The battery of a freestyle quadcopter lies on a 2 mm rubber pad glued to this deck, and an action camera's mount stands on its front. From the middle of the frame, y to the tail, it rests on two cage plates with M3 threads at (±17, −42) mm and on six 5 mm posts, also M3, at (±16, −12.5), (±16, 38.5) and (±13, 80). The cage rises ahead of it at y −47.6, a tail fitting rises behind it at y 84.5, and the covers below reach x ±23.

At full throttle the pack presses with 24 N anywhere between y 0 and 70, and the camera with 13 N at y −30. Two 20 mm straps pass underneath at y 16 and 59 and come up round the sides. The pack's lead goes down near the tail. Make it light, for 500 frames a year.

A deck on eight supports can be thin, so I rout it from 2 mm phenolic laminate. The worst place is y 26, where windows leave about 18 mm of the width. With the whole 24 N there, between posts at −12.5 and 38.5, the moment is 24 × 38.5 × 12.5 / 51 = 226 N·mm. Divided by 18 × 2² / 6 = 12 mm³, that is 19 MPa, about a sixth of the sheet's strength.

The plate runs from y −46 to 84, between cage and tail fitting. It is 42.6 mm wide at most and steps in by about 1 mm a side at the front strap, which helps to keep the strap in place. A slot between y 72 and 80 passes the lead.

The other windows save mass. The router chamfers only the top edges, by 0.3 mm, so that it needs one set-up. The straps bear on the lower side edges too, and left sharp these can cut a strap and drop the pack. So the outline's lower edge is also broken by 0.3 mm; a file does it after routing, before the plate is fitted. It goes all the way round, so that nobody has to mark where the straps cross. The straps' wear there still needs watching.

CAD program (FreeCAD, mm):

```python
"""Top plate."""

import math

import FreeCAD as App
import Part
from FreeCAD import Vector

TOP_T = 2
M3_CLEAR = 3.2
CAGE_X = 17
CAGE_TOP_SCREW = (CAGE_X, -42)
FRONT_POST, MIDDLE_POST, TAIL_POST = (16, -12.5), (16, 38.5), (13, 80)
EDGE = 0.3
BROW = [(10, -42.5, 3), (12.8, -46, 2), (19, -46, 2), (21, -43, 3)]
TOP_PLATE = [*BROW, (19.6, -14, 4), (21.3, -10.5, 3), (21.3, 3, 3), (20.2, 6, 4), (19.5, 26, 4), (20.4, 29, 4), (20.4, 40.5, 3),
             (16.3, 44.5, 3), (14.2, 66, 3), (16.9, 69.5, 3), (16.9, 84, 3), (10.5, 84, 2), (8.5, 82, 2)]
DECK_SLOTS = [(23, 30.5, 3.6), (33.5, 42, 4), (55, 64.5, 4.6)]  # on the centre line: from y, to y, width
DECK_WINDOWS = [
    [(2.4, 7.5, 1.9), (6.6, 7.5, 1.9), (6.6, 18, 1.9), (2.4, 18, 1.9)],
    [(4, 43, 1.6), (8.8, 43, 1.6), (8.4, 54.5, 1.6), (4.6, 53, 1.6)],
]
WIDE_WINDOW = [(7.3, 24, 1.6), (16, 24, 1.6), (16, 30, 2), (11, 33.8, 2), (7.3, 33.8, 1.6)]
LEAD_SLOT = [(9.2, 72, 2), (8.5, 80, 2)]
MOUNT_WINDOW = [(4, -36, 2), (10, -30, 2), (10, -19, 2), (4, -13, 2)]


def pairs(*points):
    """Each point and its twin on the left."""
    return [(side * x, y) for x, y in points for side in (1, -1)]


def outline(corners):
    """A face through the corners, each rounded by its radius."""
    points = [Vector(x, y, 0) for x, y, _ in corners]
    arcs = []
    for i, (_, _, radius) in enumerate(corners):
        corner = points[i]
        back = (points[i - 1] - corner).normalize()
        ahead = (points[(i + 1) % len(points)] - corner).normalize()
        inward = (back + ahead).normalize()
        half_angle = back.getAngle(ahead) / 2
        setback = radius / math.tan(half_angle)
        arcs.append((
            corner + back * setback,
            corner + inward * (radius / math.sin(half_angle) - radius),
            corner + ahead * setback,
        ))
    edges = []
    for i, (start, middle, end) in enumerate(arcs):
        edges.append(Part.LineSegment(arcs[i - 1][2], start).toShape())
        edges.append(Part.Arc(start, middle, end).toShape())
    return Part.Face(Part.Wire(edges))


def left(corners):
    return [(-x, y, radius) for x, y, radius in reversed(corners)]


def symmetric(half):
    return outline(half + left(half))


def slot(start, end, width):
    """A round-ended slot along the centre line."""
    r = width / 2
    low, high = start + r, end - r
    return Part.Face(Part.Wire([
        Part.LineSegment(Vector(r, low, 0), Vector(r, high, 0)).toShape(),
        Part.Arc(Vector(r, high, 0), Vector(0, end, 0), Vector(-r, high, 0)).toShape(),
        Part.LineSegment(Vector(-r, high, 0), Vector(-r, low, 0)).toShape(),
        Part.Arc(Vector(-r, low, 0), Vector(0, start, 0), Vector(r, low, 0)).toShape(),
    ]))


def deck_openings():
    """The slots and windows that the top plate and the battery pad share."""
    openings = [slot(start, end, width) for start, end, width in DECK_SLOTS]
    for window in DECK_WINDOWS:
        openings += [outline(window), outline(left(window))]
    return openings


up = Vector(0, 0, TOP_T)
openings = [*deck_openings(), outline(WIDE_WINDOW), outline(left(WIDE_WINDOW)), symmetric(LEAD_SLOT), symmetric(MOUNT_WINDOW)]
plate = symmetric(TOP_PLATE).extrude(up).cut([opening.extrude(up) for opening in openings])

plate = plate.makeChamfer(EDGE, [e for e in plate.Edges if e.CenterOfMass.z > TOP_T - 0.01])
bottom = min(plate.Faces, key=lambda f: f.CenterOfMass.z)
plate = plate.makeChamfer(EDGE, bottom.OuterWire.Edges)  # filed after routing: the battery straps are pulled round this edge

holes = [Part.makeCylinder(M3_CLEAR / 2, TOP_T + 2, Vector(x, y, -1))
         for x, y in pairs(CAGE_TOP_SCREW, FRONT_POST, MIDDLE_POST, TAIL_POST)]

result = plate.cut(holes)
Part.show(result)
```
